This block carries a turning shaft in two places on a toy helicopter, the gearbox and the tail. That makes 1,000,000 a year of one shape.

Datum: the centre of a fixed cross axle, 4.8 mm over the tips with 1.8 mm arms. The block must grip it and not turn on it. At 8 mm from the datum a kit pin enters at right angles to the axle; it needs a 4.9 mm hole with a counterbore 6.2 mm across and 0.8 mm deep in each face. At 16 mm a 4.8 mm shaft turns, parallel to the pin.

Running parts pass 4.1 mm from the datum plane on both sides of the block, along the shaft. Another shaft's end stops against the block. In the gearbox it meets the far end, and stands 20.1 mm from the datum. In the tail it meets the block's side, level with the turning shaft, and stands 4.1 mm from the centre line of the row. In the gearbox the pin presses with 22 N along its axis when a child leans on it. Assembly is by hand.

Three holes in a row, the first at right angles to the others, fit a bar 7.8 mm square that is rounded at both ends. Its far end lies 19.9 mm from the datum and its faces at 3.9 mm, so every running part has 0.2 mm.

The two round holes are alike, 4.9 mm with counterbores, so the shaft has 0.1 mm of clearance. The cross hole sits in a waist between 1 mm flanges. It grips two arm tips by 0.04 mm, and slits above and below let the wall spring.

The 22 N acts 8 mm from the axle and puts 22 × 8 = 176 N·mm on the slit cross hole, the weakest place. ABS should bear that for seconds, but it has to be tested.

The block is injection moulded, pulled along the round holes, while a slide cores the cross hole. All holes are open at both ends.

The model, in OpenSCAD:

```openscad
// Bearing block.

$fn = 96;

U = 8;
PLAY = 0.2;
THICK = U - PLAY;
THIN = THICK / 2;
BORE = 4.9;
SEAT = 6.2;
SEAT_DEPTH = 0.8;
AXLE = 4.8;
ARM = 1.8;
ARM_FILLET = 0.4;
DRAFT = 1;
GRIP = 0.04;  // of an axle in a cross hole, on diameter
// a cross hole bears on the tips of two arms, and is snug on their flanks
LAND = 0.6;
SNUG = 0.02;
// its other slot clears the axle, so that the wall can spring oval
RELIEF = 2;
RELIEF_FILLET = 0.4;
// a round hole is straight in the middle, and opens out towards each seat
MOUTH = 1;
MOUTH_DRAFT = 3;
SLIT = 1;
WINDOW = 4.4;
FLANGE = 1;
WAIST = 6.7;

holes = 2;
eps = 0.01;

// Extrudes a profile, drawn in x and z, to both sides along y.
module along_y(half) {
    rotate([90, 0, 0])
        linear_extrude(height = 2 * half, center = true)
            children();
}

// The room of a cross hole along y, through a layer. Two lands grip the arms along x; those along z are clear.
module cross_hole() {
    along_y(THIN + eps)
        difference() {
            offset(r = -ARM_FILLET) offset(delta = ARM_FILLET) {
                intersection() {
                    square([U, ARM + SNUG], center = true);
                    circle(d = BORE);
                }
                offset(r = RELIEF_FILLET) offset(delta = -RELIEF_FILLET)
                    intersection() {
                        square([RELIEF, U], center = true);
                        circle(d = BORE);
                    }
            }
            // lands
            difference() {
                square([U, LAND], center = true);
                circle(d = AXLE - GRIP);
            }
        }
}

// The room of a pin hole along z, with a seat for collar or lip in each face.
module pin_hole() {
    straight = THIN - SEAT_DEPTH - MOUTH;
    slope = tan(MOUTH_DRAFT);
    rotate_extrude()
        for (m = [0, 1])
            mirror([0, m])
                polygon([
                    [0, 0],
                    [BORE / 2, 0],
                    [BORE / 2, straight],
                    [BORE / 2 + MOUTH * slope, straight + MOUTH],
                    [SEAT / 2 - SEAT_DEPTH * slope, straight + MOUTH],
                    [SEAT / 2, THIN],
                    [SEAT / 2, THIN + eps],
                    [0, THIN + eps],
                ]);
}

module body() {
    hull()
        for (x = [-U, holes * U], m = [0, 1])
            translate([x, 0, 0])
                mirror([0, 0, m])
                    cylinder(h = THIN, r1 = THIN, r2 = THIN - THIN * tan(DRAFT));
}

module round_end() {
    along_y(U)
        difference() {
            translate([-2 * U, -U]) square(2 * U);
            circle(r = THIN);
        }
}

module waist() {
    along_y(THIN - FLANGE)
        difference() {
            square([2 * (THIN + PLAY), 2 * U], center = true);
            circle(d = WAIST);
            translate([0, -WAIST / 2]) square([U, WAIST]);
        }
}

module slit() {
    linear_extrude(height = 2 * U, center = true)
        hull()
            for (side = [-1, 1])
                translate([0, side * (WINDOW - SLIT) / 2])
                    circle(d = SLIT);
}

difference() {
    body();
    round_end();
    waist();
    slit();
    cross_hole();
    for (k = [1 : holes])
        translate([k * U, 0, 0]) pin_hole();
}
```
